A keyed pinion sits on a 35 mm motor shaft and must not creep off it. One M10 button-head screw in the shaft's end holds it through the part wanted here.

- The pinion's end face stands 1 mm beyond the shaft's end. Its keyway reaches 20.8 mm from the centre.
- Screw head: 17.5 mm across, 5.5 mm high, drawn up to 2 kN.
- A reducer's face lies 12 mm beyond the pinion's end. Part and screw head must clear it.
- At assembly the pinion is lowered beside a gear of 244 mm tip diameter whose centre is 150 mm away. The part goes first and must pass the teeth.
- It turns at up to 3,000 r/min in grease.
- 300 a year.

A plain disc does this: laser-cut mild steel, tumbled to take off the burrs and zinc plated. It has an 11 mm hole for the M10 screw.

The neighbouring gear leaves 150 − 122 = 28 mm from the shaft's centre. A radius of 24 mm passes with 4 mm to spare and still lands 3 mm beyond the keyway.

The disc bridges the pinion's bore, so the screw bends it. Taken as a ring loaded at its hole and held at 35 mm, 4.76 mm sheet sees about 1.9 × 2,000 / 4.76² = 168 MPa, below the steel's 235 MPa yield. By the same sum 3 mm sheet would see about 420 MPa, well over yield. With the 5.5 mm head, the stack is 10.3 mm high and clears the reducer by 1.7 mm.

CAD program (CadQuery, mm):

```python
"""Pinion washer 1."""

import cadquery as cq

CLEAR = {3: 3.4, 4: 4.5, 5: 5.5, 6: 6.6, 8: 9, 10: 11, 12: 13.5, 16: 17.5}  # ISO 273
THICK_SHEET = 4.76
END_SCREW = 10

result = (
    cq.Workplane("XY")
    .circle(24)
    .circle(CLEAR[END_SCREW] / 2)
    .extrude(THICK_SHEET)
)
```
